This bush closes a spray gun's cylinder, backs the piston spring and carries the gun in a machine plate. The datum is the body's rear face.

Inside: M20x1, tapped 7.5 mm deep. The piston's 12 mm hexagon rests 9.8 mm deep and must stop after 3.8 mm. On it stands a 9.2 mm spring, which needs 23.5 mm of length.

Behind: an M6x0.75 adjusting screw on the axis, stopping the piston. Then a soft ring, whose seat is a 118° cone with its 8.5 mm rim at 19 mm. An M9x0.5 gland starts at 21 mm, and its 10.8 mm collar seats on your end at 25.5 mm. The plate is 5 to 6 mm thick with a 14 mm hole, held by a 1.5 mm washer and a 7 mm long M14x1 nut.

Loads: 155 N rearwards, 2.6 Nm bending at the plate. The air behind the piston must breathe. 1,500 a year.

All the interfaces are coaxial, so this is one turned piece from brass hexagon bar, nickel plated. Its front face lies 6 mm inside the body and stops the piston after 3.8 mm if the adjusting screw is backed out.

A 9.5 mm pocket takes the spring and ends 13.7 mm behind the body. From there to 18.2 mm a web carries the M6x0.75 thread, six turns, and its rear face is the ring's conical seat. The gland's thread is cut from the back.

The collar is a 22 mm hexagon, 7.5 mm long, which seats on the body and gives the plate its shoulder. Each flat has a 2.5 mm hole into the pocket, 29 mm² in all, for the piston's breathing.

That leaves an 18 mm shank, and plate, washer and nut need 14.5 mm. It is weakest over the spring pocket, where 1.6 mm remains under the M14 thread. The section modulus there is about 142 mm³, so 2.6 Nm gives 18 MPa.

The model, in CadQuery:

```python
"""Spring bush. Its front face is at x = 0, 6 mm in front of the body's rear face, and x runs rearwards.

Constants named _X count from the gun's front tip instead.
"""

from math import cos, radians, tan
import cadquery as cq

class Thread:
    def __init__(self, d, pitch, relief):
        self.d, self.pitch, self.relief = d, pitch, relief

    @property
    def core(self):  # tapping drill
        return round(self.d - self.pitch, 1 if self.pitch > 0.75 else 2)

    @property
    def neck(self):  # floor of the relief, and small end of the starting chamfer
        return self.d - 1.4 * self.pitch


def point(d, angle=118):
    """Length of a drill's point."""
    return d / 2 / tan(radians(angle / 2))


M6_FINE = Thread(6, 0.75, 1.3)
REAR_THREAD = Thread(9, 0.5, 1.3)
M14_FINE = Thread(14, 1, 1.5)
M20_FINE = Thread(20, 1, 1.5)
BREAK = 0.2  # broken edge
PLAY = 0.05  # running and centring fits
AIR_LEAD = 0.8  # the air opens this much before the needle
LIFT = 3  # needle lift with the adjusting screw set for full flow
STROKE = AIR_LEAD + LIFT
REAR_X = 132.5
CUP_BASE_X = 116
CUP_BASE_T = 2
CUP_SQUEEZE = 0.3
DISC_X = CUP_BASE_X + CUP_BASE_T - CUP_SQUEEZE
DISC_T = 2
SCREW_HEX_L = 3
SCREW_HEX_X = DISC_X + DISC_T
PISTON_SPRING = dict(wire=1.2, outer=9.2, coils=11, free=39, fitted=23.5)  # 58 N: shuts against needle spring, seals and 6 bar on the stem
PISTON_SPRING_X = SCREW_HEX_X + SCREW_HEX_L
COLLAR_AF, COLLAR_D, PLATE_X, SHANK_END_X, VENT_D = 22, 24, 140, 158, 2.5
BUSH_X = PISTON_SPRING_X + STROKE  # its face ends the stroke when the adjusting screw is backed out
BUSH_POCKET_D = 9.5
VENT_L = 7
BUSH_WEB_X = PISTON_SPRING_X + PISTON_SPRING["fitted"]
RING_X = 151.5
REAR_TAP_X = 152.5


def turned(*outline):
    """Revolves an outline of (x, diameter) points about the x axis."""
    points = [(x, d / 2) for x, d in outline]
    section = list(dict.fromkeys([(points[0][0], 0), *points, (points[-1][0], 0)]))
    return cq.Workplane("XY").polyline(section).close().revolve(360, (0, 0, 0), (1, 0, 0))


def barrel(d, x0, x1, front=0, back=0):
    """Outline of a cylinder with chamfered ends."""
    return [(x0, d - 2 * front), (x0 + front, d), (x1 - back, d), (x1, d - 2 * back)]


def stud(thread, tip, shoulder):
    """Outline of a male thread, from its chamfered tip to the relief at its shoulder."""
    way = 1 if shoulder > tip else -1
    end = shoulder - way * thread.relief
    return [(tip, thread.neck), (tip + way * (thread.d - thread.neck) / 2, thread.d), (end, thread.d), (end, thread.neck), (shoulder, thread.neck)]


def bore(d, x0, x1, angle=None, mouth=0):
    """A hole from x0 to x1, with the drill's point beyond it and a countersunk mouth."""
    way = 1 if x1 > x0 else -1
    tip = [(x1 + way * point(d, angle), 0)] if angle else []
    return turned((x0, d + 2 * mouth), (x0 + way * mouth, d), (x1, d), *tip)


def hexagon(af, x0, x1, corners=None):
    """A hexagon whose corners are chamfered at 30 degrees at both ends."""
    corners, face = corners or af / cos(radians(30)) + PLAY, af - BREAK
    slope = (corners - face) / 2 * tan(radians(30))
    prism = cq.Workplane("YZ", origin=(x0, 0, 0)).polygon(6, af / cos(radians(30))).extrude(x1 - x0)
    return prism.intersect(turned((x0, face), (x0 + slope, corners), (x1 - slope, corners), (x1, face)))


collar_x, plate_x, end = (x - BUSH_X for x in (REAR_X, PLATE_X, SHANK_END_X))
bush = (
    turned(*stud(M20_FINE, 0, collar_x))
    .union(hexagon(COLLAR_AF, collar_x, plate_x, COLLAR_D))
    # Shank for a mounting plate with a 14 mm hole; its thread runs out 1 mm short of the collar, with no relief to weaken it
    .union(turned(*barrel(M14_FINE.d, plate_x, end, back=(M14_FINE.d - M14_FINE.neck) / 2)))
    .cut(bore(M6_FINE.d, 0, end))
    .cut(bore(BUSH_POCKET_D, 0, BUSH_WEB_X - BUSH_X, mouth=BREAK))
    .cut(bore(REAR_THREAD.core, end, RING_X - BUSH_X, 118))
    .cut(bore(REAR_THREAD.d, end, REAR_TAP_X - BUSH_X))
)

# vents of the spring room
vent = (
    cq.Workplane("XY", origin=((collar_x + plate_x) / 2, 0, COLLAR_AF / 2 - VENT_L))
    .circle(VENT_D / 2)
    .extrude(2 * VENT_L)
)
for i in range(6):
    bush = bush.cut(vent.rotate((0, 0, 0), (1, 0, 0), 60 * i))

result = bush
```
